A rod through a hollow rotor mast sets the pitch of a drone's blades. It turns with the mast at 2,880 rpm while a lever below moves it up and down by 2.7 mm either way.

Zero is the underside of the lower guide bush, with the rod at mid-travel. The bushes have 5 mm bores and sit at 0 to 5 and 149.5 to 154.5. A 3 × 10 × 4 mm ball bearing at −11 to −7 joins the rod to the lever, which pulls as well as pushes. Stay above −25.

On top, a 5 mm thick plate with a 3.1 mm hole rests on the rod at 219. A fixed 2 mm cross pin in the rotor hub, at height 173 and 2.75 mm off the axis, is there to stop the rod turning in the mast. The axial load is 114 N, or 460 N at servo stall. Eighty a year.

Even at 460 N strength isn't the issue. Between the bushes a 5 mm steel rod would buckle only near 3 kN. What counts is smooth sliding, so the rod is 42CrMo4, turned and ground to 4.96 mm for the 5 mm bushes.

The foot steps down to 3 mm. The step sits on the bearing's inner ring, and 5.5 mm of thread below takes a lock nut, so the rod can be pulled as well as pushed. The thread's core of 5 mm² sees 92 MPa at most.

A flat, 1.7 mm from the axis, faces the cross pin with 0.05 mm of play and makes the rod turn with the hub. It is 7.6 mm long. Less the 2 mm pin, that allows 2.8 mm each way, so its ends also serve as travel stops just beyond the 2.7 mm needed. An M3 thread in the top holds the plate.

The part in OpenSCAD (millimetres):

```openscad
// Push rod. z = 0 is 41 mm above the brief's zero, the underside of the lower guide bush.

$fn = 96;
eps = 0.01;

M3_PITCH = 0.5;  // metric coarse pitch
B623 = [3, 10, 4];
ROTOR_UP = 121;
PITCH = 5;
GUIDE_PIN = [2.75, 11];
HORN_Y = 17.5;
LINK_L = 58;
SPIDER_T = 5;
ROD_D = 5;
LINK_Z = HORN_Y * sin(PITCH);
SPIDER_Z = ROTOR_UP + LINK_Z + LINK_L;
LEVER_Z = -51;

ROD_SHOULDER = LEVER_Z + 3;
ROD_TOP = SPIDER_Z - SPIDER_T / 2;
ROD_FOOT = ROD_SHOULDER - B623[2] - 5.5;
ROD_R = ROD_D / 2 - 0.02;
FOOT_R = B623[0] / 2;
FOOT_CHAMFER = 0.4;
TOP_CHAMFER = 0.2;

// corners (radius, z)
PUSH_ROD = [
    [0, ROD_FOOT],
    [FOOT_R - FOOT_CHAMFER, ROD_FOOT],
    [FOOT_R, ROD_FOOT + FOOT_CHAMFER],
    [FOOT_R, ROD_SHOULDER],
    [ROD_R, ROD_SHOULDER],
    [ROD_R, ROD_TOP - TOP_CHAMFER],
    [ROD_R - TOP_CHAMFER, ROD_TOP],
    [0, ROD_TOP]
];
ROD_FLAT = [GUIDE_PIN[0] - 1.05, ROTOR_UP + GUIDE_PIN[1], 7.6];  // from the axis, height, length: its ends stop the travel

// A hole going down from z = 0.
module hole(d, depth) {
    translate([0, 0, -depth])
        cylinder(d = d, h = depth + eps);
}

// A blind thread, with its core hole two pitches deeper.
module tapped(d, pitch, depth) {
    hole(d, depth);
    hole(d - pitch, depth + 2 * pitch);
}

module push_rod() {
    difference() {
        rotate_extrude()
            polygon(PUSH_ROD);

        translate([ROD_FLAT[0], -ROD_D, ROD_FLAT[1] - ROD_FLAT[2] / 2])
            cube([ROD_D - ROD_FLAT[0], 2 * ROD_D, ROD_FLAT[2]]);

        translate([0, 0, ROD_TOP])
            tapped(3, M3_PITCH, 6.5);
    }
}

push_rod();
```
